A serving robot's upper half hangs from this frame, 3,000 of which are made a year. From the robot's axis and the frame's top face, y forward, two 50 × 16 mm uprights with a 29 × 11 mm hollow end below it at radius 179, ±130 degrees from front, z = −5, with M5 screws 39 mm apart; two neck bars 8 mm wide end at x = ±72, z = −5, with M4 screws at y = −160, −100 and −82, and bring 160 N down and 35 N m of forward tipping about the uprights.

On top stand three load cells (M4 at radii 50 and 65, every 120 degrees from front) that carry a tray with 98 N of dishes, a ring (M4 at radius 118, midway between them), head covers (M4 at (0, −175), (±173, −36), (±173, 26), (±78, 144), z = 1) and cameras, whose backs pass its edge at (±143, 93), facing 49 degrees outward (M4 at (±148.3, 67.7) and (±118.8, 101.7)); a liner hangs from (±110, −18) and (±35, −112) at z = −20. A floor camera's plate takes M4 at (±54, 147), and the scale's board M3 at radius 24, ±60 degrees from front. A lead's grommet needs an 18 mm hole at (0, −42), and a drain tube a 12 mm hole at (−19.2, −136.7).

The uprights and neck bars meet the frame at different places, so it must lead a tipping moment from one pair to the other and still give a flat seat for the scale. Die-cast A380 puts plate, ribs, bosses and pads in one piece.

The plate is 3 mm thick; ribs below it reach 23 mm down and taper 2 degrees a side for release. A pair of ribs flanks each neck bar with 0.74 mm at its pad, and others tie these pairs to the uprights' pads. Small pilots enter the hollow uprights and place the frame before its screws go in.

Screw bosses are 9 mm deep, enough for M4 threads in aluminium. Four spigots reach down to the liner. The front is cut back and notched so that the cameras hang past the edge. Holes are drilled and tapped in a jig after casting.

Sharp corners at the feet of ribs, bosses and spigots would start cracks in the casting and in the die, so these feet have radii of 1 mm. Beside a neck bar or an upright only 0.74 mm is free, and 1 mm would hold that part off its pad; there the radius is 0.5 mm, which leaves about 0.25 mm. The model draws each radius as a flat bevel of the same size, and the die maker's drawing gives the radii. The plate's rim, its openings and the pads taper 2 degrees like the ribs, since walls without draft would drag in the die; over the plate's 3 mm that takes 0.1 mm a side.

The model, in FreeCAD:

```python
"""Middle frame."""

import math
import FreeCAD as App
import Part
from FreeCAD import Vector

EYE_ANGLE = 57
MIDDLE_Z, FRAME_R, FRAME_WALL, FRAME_DEPTH, FRAME_BOSS = 766, 184, 3, 23, 9
FRAME_NOTCH, FRAME_NOSE = (112, 6), 153  # it is cut back for the cameras: width of a notch and its clearance behind the camera; y of the front edge
UPRIGHT_ANGLE = 130
UPRIGHT_R = 179
UPRIGHT_W = 50
UPRIGHT_T = 16
UPRIGHT_WALL = 2.5
UPRIGHT_PORTS = 39
PAD_Z = MIDDLE_Z - 5  # the pads under the middle frame, on which uprights and neck ribs end
RIB_X = 72
RIB_T = 8
RIB_ENDS = (-72, 105)
TANG_SCREWS = (-160, -100, -82)
CELL_R = 85
CELL_HOLES = (20, 35)
CELL_ANGLES = (0, 120, 240)
LUG_R = 118
SPOUT_R = 138
SPOUT_ANGLES = (188, 141)
TUBE_HOLE = 12
WEIGH_BOARD_R = 29
CAMERA_HOLES = 45
CAMERA_R = 170
CAMERA_TOE = 8
CAMERA_FOOT_R = 158
BROW_LENS = (163, 737)
PLATE_HOLE = (54, -16)
TAB_PAD = 1
CLEAR = {3: 3.4, 3.5: 3.9, 4: 4.5, 5: 5.5}  # clearance holes; a hole of 3, 4, 5 or 6 is a thread
BOSS_D = 7
# Radii in the die are drawn as bevels. Each section is given upward and across, and is buried in the metal on both sides of its corner.
RIB_FOOT = [(-1.2, 1.6), (-1.2, -1.6), (0.3, -3.1), (0.3, 3.1)]  # 1 mm, between a rib and the plate
PAD_NOOK = [(-0.55, 0), (0.05, -0.6), (0.65, 0), (0.05, 0.6)]  # 0.5 mm, between a rib and a pad


def slope(degrees):
    return math.tan(math.radians(degrees))


def polar(radius, degrees, aside=0):
    """A place in plan: the angle runs from the front toward the right, aside runs the same way."""
    s, c = math.sin(math.radians(degrees)), math.cos(math.radians(degrees))
    return radius * s + aside * c, radius * c - aside * s


def both(*places):
    """Places on the right, and their twins on the left."""
    return [(side * x, y) for side in (-1, 1) for x, y in places]


UPRIGHT_ENDS = both(*(polar(UPRIGHT_R, UPRIGHT_ANGLE, k * UPRIGHT_PORTS / 2) for k in (-1, 1)))
LINER_BOSSES, SPIGOT_L = both((110, -18), (35, -112)), 20  # the liner hangs from spigots under the middle frame
HEAD_REAR, HEAD_FRONT = [(0, -175), *both((173, -36))], both((78, 144), (173, 26))
CAMERA_FEET = both(*(tuple(map(sum, zip(polar(CAMERA_R, EYE_ANGLE), polar(CAMERA_FOOT_R - CAMERA_R, EYE_ANGLE - CAMERA_TOE, k * CAMERA_HOLES / 2)))) for k in (-1, 1)))
BROW_FEET = both((PLATE_HOLE[0], BROW_LENS[0] + PLATE_HOLE[1]))
RING_SCREWS = [polar(LUG_R, a + 60) for a in CELL_ANGLES]
CELL_SCREWS = [polar(CELL_R - h, a) for a in CELL_ANGLES for h in CELL_HOLES]
WEIGH_SCREWS = [polar(WEIGH_BOARD_R - 5, a) for a in (60, 300)]
MIDDLE_SPOUT = polar(SPOUT_R, SPOUT_ANGLES[0])
LEVEL_PASS = (0, -42)
GROMMET = (18, 13)
UP = Vector(0, 0, 1)
DOWN = Vector(0, 0, -1)


def rod(at, way, d, length, draft=0):
    """A round bar from a point along a direction; with draft it widens on its way."""
    if draft:
        return Part.makeCone(d / 2, d / 2 + length * slope(draft), length, Vector(*at), way)
    return Part.makeCylinder(d / 2, length, Vector(*at), way)


def facing(at, degrees, z=0):
    """The place whose +y points along that angle."""
    return App.Placement(Vector(*at, z), App.Rotation(UP, -degrees))


def tie_places():
    """The middle of each upright's inner face, with +y pointing outward."""
    return [facing(polar(UPRIGHT_R - UPRIGHT_T / 2, side * UPRIGHT_ANGLE), side * UPRIGHT_ANGLE) for side in (-1, 1)]


def level_holes():
    """The threads for the load cells, the ring and the scale's board, as (places, diameter)."""
    return [(CELL_SCREWS + RING_SCREWS, 4), (WEIGH_SCREWS, 3)]


def rib_screws(ys):
    return both(*((RIB_X, y) for y in ys))


def outline(corners, z):
    """A closed wire at height z around corners, each given as (x, y, radius, first angle, last angle)."""
    ends = [[Vector(x + r * math.cos(math.radians(a)), y + r * math.sin(math.radians(a)), z) for a in (first, last)]
            for x, y, r, first, last in corners]
    edges = []
    for i, (x, y, r, first, last) in enumerate(corners):
        if r:
            edges.append(Part.makeCircle(r, Vector(x, y, z), UP, first, last))
        edges.append(Part.makeLine(ends[i][1], ends[(i + 1) % len(ends)][0]))
    return Part.Wire(edges)


def block(place, at, size, z, depth, draft, left=0, right=0):
    """A block from z downward, centred on a point of the place, with the radii of its left and right corners; with draft it narrows on its way."""
    wires = []
    for h in (0, depth):
        inset = h * slope(draft)
        x, y = size[0] / 2 - inset, size[1] / 2 - inset
        l, r = (k - inset if k else 0 for k in (left, right))
        wires.append(outline([(at[0] - x + l, at[1] - y + l, l, 180, 270),
                              (at[0] + x - r, at[1] - y + r, r, 270, 360),
                              (at[0] + x - r, at[1] + y - r, r, 0, 90),
                              (at[0] - x + l, at[1] + y - l, l, 90, 180)], z - h))
    solid = Part.makeLoft(wires, True, True)
    solid.Placement = place
    return solid


def bar(a, b, width, z, depth, draft):
    """A round-ended bar from a to b, from z downward; with draft it narrows on its way."""
    length = math.dist(a, b)
    wires = []
    for h in (0, depth):
        r = width / 2 - h * slope(draft)
        wires.append(outline([(0, 0, r, 180, 360), (0, length, r, 0, 180)], z - h))
    solid = Part.makeLoft(wires, True, True)
    solid.Placement = facing(a, math.degrees(math.atan2(b[0] - a[0], b[1] - a[1])))
    return solid


def strip(a, b, z, section):
    """A bar of that section along a corner at height z; it stops just short of a and b."""
    run = Vector(*b, 0) - Vector(*a, 0)
    along = Vector(run).normalize()
    across = along.cross(UP)
    start = Vector(*a, z) + along * 0.2
    points = [start + UP * u + across * v for u, v in section]
    return Part.Face(Part.makePolygon(points + points[:1])).extrude(along * (run.Length - 0.4))


def frame_taps():
    """The tapped holes of the middle frame, as (place, thread, height of its mouth)."""
    plain = [(p, d, 0) for places, d in level_holes() + [(CAMERA_FEET + BROW_FEET, 4)] for p in places]
    return plain + [(p, 4, TAB_PAD) for p in HEAD_REAR + HEAD_FRONT]


def middle_casting():
    """The middle frame as cast, with its top face on z = 0: a plate over ribs that lead the neck's moment to the uprights."""
    outer, inner, wall = RIB_X + RIB_T / 2 + 2.5, RIB_X - RIB_T / 2 - 2.5, UPRIGHT_R - UPRIGHT_T / 2 - 2.5
    cross, waist, nose = RIB_ENDS[0] + 6, 45, FRAME_NOSE - 21
    near, far = polar(wall, UPRIGHT_ANGLE, -55), polar(wall, UPRIGHT_ANGLE, 52)
    ribs = [((outer, -160), (outer, nose)), ((inner, -166), (inner, cross)), (near, far), (far, (outer, far[1])), (near, (152, waist)), ((152, waist), (outer, nose)),
            (polar(wall, UPRIGHT_ANGLE, -18), (outer + 22, cross)), (polar(wall, UPRIGHT_ANGLE, 18), (outer, -88))]
    ribs += [((-a[0], a[1]), (-b[0], b[1])) for a, b in ribs]
    ribs += [((-x, y), (x, y)) for x, y in ((near[0], cross), (152, waist), (outer, nose))] + [((x, waist), (x, nose)) for x in (-25, 25)]
    ends = both((outer, -160), (inner, -166), near, far, (152, waist), (outer, nose))  # round ends of ribs that stand free
    nooks = [((outer - 1.7, -160), (outer - 1.7, cross)), ((inner + 1.7, -163), (inner + 1.7, cross)), ((inner, cross - 1.7), (outer, cross - 1.7)),
             (polar(wall + 1.7, UPRIGHT_ANGLE, -25.5), polar(wall + 1.7, UPRIGHT_ANGLE, 25.5))]
    nooks += [((-a[0], a[1]), (-b[0], b[1])) for a, b in nooks]
    pad_z = PAD_Z - MIDDLE_Z

    # for draft, the plate narrows downward and its openings widen
    frame = rod((0, 0, 0), DOWN, 2 * FRAME_R, FRAME_WALL, -2)
    frame = frame.cut(block(App.Placement(), (0, FRAME_NOSE + 20), (2 * FRAME_R, 40), 0, FRAME_WALL, -2))
    frame = frame.cut([block(place, (0, CAMERA_R - FRAME_NOTCH[1] + 20), (FRAME_NOTCH[0], 40), 0, FRAME_WALL, -2, 3, 3) for place in EYES])
    frame = frame.fuse([block(place, (0, UPRIGHT_T / 2), (UPRIGHT_W + 8, UPRIGHT_T + 8), 0, FRAME_WALL, 2, 6, 6) for place in tie_places()]).removeSplitter()
    frame = frame.cut([rod((*p, 0), DOWN, d, FRAME_WALL + 1, 2) for p, d in ((LEVEL_PASS, GROMMET[0]), (MIDDLE_SPOUT, TUBE_HOLE))])

    pads = [block(place, (0, UPRIGHT_T / 2 - 1), (UPRIGHT_W + 2, UPRIGHT_T + 4), -1, -1 - pad_z, 2, 2, 2) for place in tie_places()]
    pads += [block(App.Placement(), p, (RIB_T + 4, 164 + cross), -1, -1 - pad_z, 2) for p in both((RIB_X, (cross - 164) / 2))]
    round_feet = (ends, 3.4), ([p for p, _, _ in frame_taps()], 8.1), (LINER_BOSSES, 7.7)  # a little flatter than the ribs' feet, so that they cut cleanly across them
    # pilots that enter the hollows of the uprights
    tip, gap = (UPRIGHT_PORTS - 10.3) / 2, (UPRIGHT_PORTS - 17) / 2
    pilot = (tip - gap, UPRIGHT_T - 2 * UPRIGHT_WALL - 0.3)
    pilots = []
    for place in tie_places():
        pilots.append(block(place, (-(tip + gap) / 2, UPRIGHT_T / 2), pilot, pad_z, 2, 15, left=2))
        pilots.append(block(place, ((tip + gap) / 2, UPRIGHT_T / 2), pilot, pad_z, 2, 15, right=2))

    for solids in (
        [bar(a, b, 3.8, -1, FRAME_DEPTH - 1, 2) for a, b in ribs],
        pads,
        [rod((*p, -FRAME_BOSS), UP, 8, FRAME_BOSS - 1, 3) for p, _, _ in frame_taps()],
        [rod((*p, pad), DOWN, 12, pad + 1, 10) for p, _, pad in frame_taps() if pad],
        [rod((*p, -SPIGOT_L), UP, BOSS_D, SPIGOT_L - 1, 2) for p in LINER_BOSSES],
        [strip(a, b, -FRAME_WALL, RIB_FOOT) for a, b in ribs],
        [strip(a, b, pad_z, PAD_NOOK) for a, b in nooks],
        [rod((*p, -FRAME_WALL - 1.2), UP, d, 1.5, 48) for places, d in round_feet for p in places],
        pilots,
    ):
        frame = frame.fuse(solids).removeSplitter()
    return frame


def make_middle_frame():
    frame = middle_casting()
    frame = frame.cut([rod((*p, pad), DOWN, d, FRAME_DEPTH + 2) for p, d, pad in frame_taps()])
    frame = frame.cut([rod((*p, 0), DOWN, d, 8) for places, d in ((UPRIGHT_ENDS, CLEAR[5]), (rib_screws(TANG_SCREWS), CLEAR[4])) for p in places])
    frame = frame.cut([rod((*p, 0), DOWN, CLEAR[3.5], SPIGOT_L) for p in LINER_BOSSES])
    return frame.removeSplitter()


SIDES = (-1, 1)
EYES = [facing(polar(CAMERA_R, side * EYE_ANGLE), side * (EYE_ANGLE - CAMERA_TOE)) * App.Placement(Vector(0, -CAMERA_R, 0), App.Rotation()) for side in SIDES]

result = make_middle_frame()
Part.show(result)
```
